- One of four feet under a 35.3 g toy quadcopter that lands on wooden floors and tables; 800,000 a year.
- It fits the flat underside of a hard plastic leg. That face is 7 mm across and has a 4.1 mm hole in its middle, through a floor 0.9 mm thick.
- Above the floor there is free room 5 mm across and 5 mm high; motor leads lie higher up.
- Below the face it may take up to 6 mm.
- Worst load: a 1 m fall, 0.35 J in all. A tilted landing puts most of that on one foot first.
- It is pushed in from below without glue or tools and must not drop out in flight.

Soft landing and a push fit both call for rubber, so the foot is TPE, injection moulded to shape.

The pad is 7 mm across to match the leg's face, and 4.4 mm high. Above it a 4 mm neck fills the 0.9 mm floor, and a 4.9 mm bead sits on the far side, 0.4 mm a side larger than the hole. The bead tapers to 3.6 mm at its top, to find the hole, and ends 1.5 mm above the floor.

A blind pocket about 2.2 mm across runs down from the top. It lets the bead fold inward on its way through, and it stops 2 mm above the ground, so the tread stays solid.

The pad holds only about 160 mm³ of rubber. I don't expect it to take a whole 0.35 J fall by itself, so the leg must flex too, and a drop test has to settle it.

The part in CadQuery (millimetres):

```python
"""Foot. It stands on the ground at z = 0; the leg's face is at z = 4.4."""

import cadquery as cq

SEAM = 22.9
WALL = 0.9
POD = [(4.3, 4.4), (5.5, 18.5), (6.5, 20.5), (6.8, SEAM)]  # radius, height
FOOT_D, FOOT_HEIGHT = 7, POD[0][1]
FOOT_NECK, FOOT_BEAD, FOOT_BEAD_HEIGHT, FOOT_CORE = 4, 4.9, 1.5, 2.2


def turned(profile):
    """A solid of revolution about z from (radius, height) points."""
    return cq.Workplane("XZ").polyline(profile).close().revolve(360, (0, 0, 0), (0, 1, 0))


neck = FOOT_HEIGHT + WALL
foot = turned([
    (0, 0),
    (FOOT_D / 2 - 0.06, 0),
    (FOOT_D / 2, FOOT_HEIGHT),
    (FOOT_NECK / 2, FOOT_HEIGHT),
    (FOOT_NECK / 2, neck),
    (FOOT_BEAD / 2, neck),
    (FOOT_BEAD / 2, neck + 0.3),
    (FOOT_NECK / 2 - 0.2, neck + FOOT_BEAD_HEIGHT),
    (FOOT_CORE / 2, neck + FOOT_BEAD_HEIGHT),
    (FOOT_CORE / 2 - 0.1, 2),
    (0, 2),
])

result = foot.faces("<Z").edges().fillet(0.4)
```
